Each side of a lifting tool has a steering handle that sticks out a long way from its post, and it needs propping from below.

Take the post's front face as x = 0 and the handle's root as z = 0. The post is a 40 mm square tube. The handle is a 27 x 2 round tube. It leaves the post level, bends at x = 122 and then slopes down at 54° to z = −557, where it runs level again to the grip at x = 616. An operator may put 150 N on each grip, downwards or along x. The prop goes between post and handle, in the handle's own plane. A control box sits on top of the handle, so stay below it.

Two per machine, 120 a year, for use indoors.

Unpropped, 150 N at 616 puts 92 N m into the handle's root, or 101 MPa in a 27 x 2 tube, and the grip would feel springy. A level prop 173 below the root turns that into a push along itself of 92 / 0.173 = 0.53 kN.

A 22 x 2 round tube carries this with 4 MPa. Being welded, it also takes a share of the handle's bending where the two meet, which is at most 150 x 0.384 = 58 N m, with the 150 N along x. Even all of that would add only 100 MPa, and S235 yields at 235. Its size follows from the joints: it is narrower than the 27 handle, so the weld has tube to sit on at both sides, and it fits on the flat of the 40 post.

At that height the handle's axis is 248 from the post. The tube is sawn to about 241. One end stays square, for the post. The other is coped with a 27 cutter at the handle's 54°, so it fits closely round the slope. S235 tube needs only a saw, a coping jig and two welds.

The part in build123d (millimetres):

```python
"""Handle brace; x from the post's front face, z from the brace's own axis, 173 below the handle's root.

The places among the constants, such as POST_X and HANDLE_Z, count from the whole tool's swivel axis and top.
"""

import math
from collections import namedtuple
from build123d import *

BoxTube = namedtuple("BoxTube", "size wall radius")


def sin(angle):
    return math.sin(math.radians(angle))


def cos(angle):
    return math.cos(math.radians(angle))


def tan(angle):
    return math.tan(math.radians(angle))


def ring_section(d, wall, plane=Plane.XY):
    with BuildSketch(plane) as sketch:
        Circle(d / 2)
        Circle(d / 2 - wall, mode=Mode.SUBTRACT)
    return sketch.sketch


def facing(at, direction):
    return Plane(at, z_dir=direction).location


TOOL_TUBE = BoxTube(40, 3, 5)
TOOL_HALF = TOOL_TUBE.size / 2
POST_X = 418
HANDLE_D = 27
HANDLE_WALL = 2
HANDLE_SLOPE = 54
HANDLE_START = POST_X + TOOL_HALF
HANDLE_KNEE = 560
HANDLE_Z = -495
BRACE_D = 22
BRACE_Z = -668
BRACE_CUT = 7
BRACE_MEETS = HANDLE_KNEE + (HANDLE_Z - BRACE_Z) / tan(HANDLE_SLOPE) - HANDLE_START

slope = (cos(HANDLE_SLOPE), 0, -sin(HANDLE_SLOPE))
with BuildPart() as brace:
    extrude(ring_section(BRACE_D, HANDLE_WALL, Plane.YZ), BRACE_MEETS - BRACE_CUT)
    with Locations(facing((BRACE_MEETS, 0, 0), slope)):
        Cylinder(HANDLE_D / 2, 100, mode=Mode.SUBTRACT)

result = brace.part
```
